Twenty plates a year hold a stamping die's punches against a hard backing above, within 160×310 mm; a separate stripper guides the punch tips to 0.008 mm, and withdrawal pulls each down with up to 42 N per mm of its outline. From the plate's centre (x across, y along the feed) stand punches 6×4@(−3,−132), 3×8@(−0.5,−107), 3×8@(−13.5/−24.5,−19.5), 3×8@(13/19.5/26,−13.25), 20×3@(−14.5,−69.5), 13×3@(19.5,11.75), 4×3@(−5,11.75), 6×5@(15/24,30.5), 9×13@(−28.5,36.75), 15×11@(19.5,55.5), 9×6@(−19,80.5/93), 7×3@(30,88) and 4×6@(−3.5,124.25), with heels on their −y side up to 4 wide, 1.5 out and 5 high, and 3 mm round punches with 5×5 heads at (5/22,−132). It also takes pressed 16 mm guide pins with 19×5 heads at (±58,±100), M8 screws from above at (±44,±136), (±66,0), 8 mm dowels at (−28,−136), (28,130), and clears 19.2 mm springs at (±47,±44), (±36,±108) and 10 mm bolts at (±66,±120).

The stripper already guides the tips, so a tight fit here would fight it. Each punch therefore has 0.05 mm of play a side and floats.

Heels carry the withdrawal pull. The 15 x 11 mm punch has 52 mm of outline and pulls with 52 x 42 = 2.2 kN. Its heel bears on about 4 x 1.45 = 5.8 mm², which gives 380 MPa. That calls for a hardened plate, and D2 suits it. Heel seats are simple 5.5 mm round holes, end-milled flat at 5.1 mm deep, because on a drill's cone a heel would bear only at its corners; the spare 0.1 mm lets the plates clamp on each other and not on a heel.

The plate is 155 x 300 x 20 mm. It is milled, drilled and tapped soft. The lower 8 mm of each window is milled 0.8 mm clear a side, so after hardening the wire has to cut only 12 mm accurately.

The four pin bores are jig ground, because the pins align stripper and die. Dowel holes are 8.02 mm, a sliding fit, and springs and bolts pass through 20.5 and 10.5 mm holes.

CAD program (FreeCAD, mm):

```python
"""Punch plate."""

import FreeCAD as App
import Part
from FreeCAD import Vector

PLATE_W, PLATE_L, PLATE_EDGE = 155, 300, 0.5
HOLDER_T = 20
STRIP_T, PITCH, FIRST_STATION = 0.6, 12.5, -132  # brass, 64 wide
MILL_R = 1.5
HOLDER_RELIEF = 8  # the punch plate's windows are milled clear so far, and wire-cut over the rest
HOLDER_GAP = 0.05  # the punches float in their plate, and the stripper alone guides them
SLUG_GAP = 0.8  # a side, round the punches where the windows are milled clear


def mirrored(x, y):
    return [(sx * x, sy * y) for sx in (-1, 1) for sy in (-1, 1)]


def station(k):
    return FIRST_STATION + k * PITCH


PINS = mirrored(58, 100)
PIN_D = 16
PIN_HEAD_D = 19
CUT = STRIP_T + 0.9
CUTTING = {
    "root": (6, 4, CUT, [(-3, 0)]),
    "notch": (3, 8, CUT, [(-0.5, 2), (-13.5, 9), (-24.5, 9), (13, 9.5), (19.5, 9.5), (26, 9.5)]),
    "trim": (20, 3, CUT, [(-14.5, 5)]),
    "slit": (13, 3, CUT, [(19.5, 11.5)]),
    "edge": (9, 13, CUT, [(-28.5, 13.5)]),  # takes off the left rail
    "parting": (15, 11, CUT, [(19.5, 15)]),  # cuts both necks of the flat terminal
    "chop": (7, 3, CUT, [(30, 17.6)]),  # its near edge chops the right rail
}
CUTOFF_X, CUTOFF_W = -1.5, 4  # cuts the bent terminal's neck; the bare carrier runs on to a scrap reel
CUTOFF = {"cutoff": (CUTOFF_W, 6, CUT, [(CUTOFF_X - CUTOFF_W / 2, 20.5)])}
FORMING = {"bead": (4, 3, 0.3, [(-5, 11.5)]), "prebend": (9, 6, 1.2, [(-19, 17)]), "bend": (9, 6, 3, [(-19, 18)])}  # the ears go to 45, then 90 degrees
COIN_DEPTH, COIN_GIVE = 0.05, 0.17  # punch, backing and die give so much at 600 MPa
COINING = {"coin": (6, 5, COIN_DEPTH + COIN_GIVE, [(15, 13), (24, 13)])}
PUNCHES = CUTTING | CUTOFF | FORMING | COINING
CORNER = 0.5
HEAD_H = 5
HEAD_SEAT_D = 5.5
SEAT_H = HEAD_H + 0.1  # so that the plates clamp on each other and not on a head
CARRIER_X = 5
SHANK_D = 3
PIERCES = [(CARRIER_X, station(0)), (22, station(0))]


def boxes_of(punches, beyond={}):
    """Each punch, or its die opening, as a box: x, y, width, length."""
    return [(x, station(k) + beyond.get(kind, 0) / 2, w, l + beyond.get(kind, 0)) for kind, (w, l, _, places) in punches.items() for x, k in places]


def heels(boxes):
    return [(x, y - l / 2) for x, y, _, l in boxes]


PUNCH_BOXES = boxes_of(PUNCHES)
BOLTS = mirrored(66, 120)
BOLT_HOLE_D = 10.5
SPRINGS = mirrored(47, 44) + mirrored(36, 108)
SPRING_HOLE_D = 20.5
BIG = 8
DOWEL_SLIP = 0.02
HOLDER_SCREWS, HOLDER_DOWELS = [*mirrored(44, 136), (-66, 0), (66, 0)], [(-28, -136), (28, 130)]  # the dowels fit one way round


def rounded_box(x, y, width, length, height, radius):
    box = Part.makeBox(width, length, height, Vector(x - width / 2, y - length / 2, 0))
    return box.makeFillet(radius, [e for e in box.Edges if e.BoundBox.ZLength > height / 2])


def slab(width, length, thick, edge):
    block = rounded_box(0, 0, width, length, thick, 2 * edge)
    return block.makeChamfer(edge, [e for e in block.Edges if e.BoundBox.ZLength < thick / 2])


def holes(places, d, depth, z=0):
    return [Part.makeCylinder(d / 2, depth, Vector(x, y, z)) for x, y in places]


def windows(boxes, gap, depth, radius=CORNER):
    return [rounded_box(x, y, w + 2 * gap, l + 2 * gap, depth, radius + gap) for x, y, w, l in boxes]


plate = slab(PLATE_W, PLATE_L, HOLDER_T, PLATE_EDGE)
plate = plate.cut(holes(SPRINGS, SPRING_HOLE_D, HOLDER_T))
plate = plate.cut(holes(BOLTS, BOLT_HOLE_D, HOLDER_T))
plate = plate.cut(holes(HOLDER_SCREWS, BIG, HOLDER_T))
plate = plate.cut(holes(HOLDER_DOWELS, BIG + DOWEL_SLIP, HOLDER_T))
plate = plate.cut(holes(PINS, PIN_D, HOLDER_T))
plate = plate.cut(holes(PINS, PIN_HEAD_D + 1, SEAT_H, HOLDER_T - SEAT_H))
plate = plate.cut(holes(PIERCES, SHANK_D + 2 * HOLDER_GAP, HOLDER_T))
plate = plate.cut(holes(PIERCES + heels(PUNCH_BOXES), HEAD_SEAT_D, SEAT_H, HOLDER_T - SEAT_H))
plate = plate.cut(windows(PUNCH_BOXES, HOLDER_GAP, HOLDER_T))
plate = plate.cut(windows(PUNCH_BOXES, SLUG_GAP, HOLDER_RELIEF, radius=MILL_R - SLUG_GAP))

result = plate.removeSplitter()
Part.show(result)
```
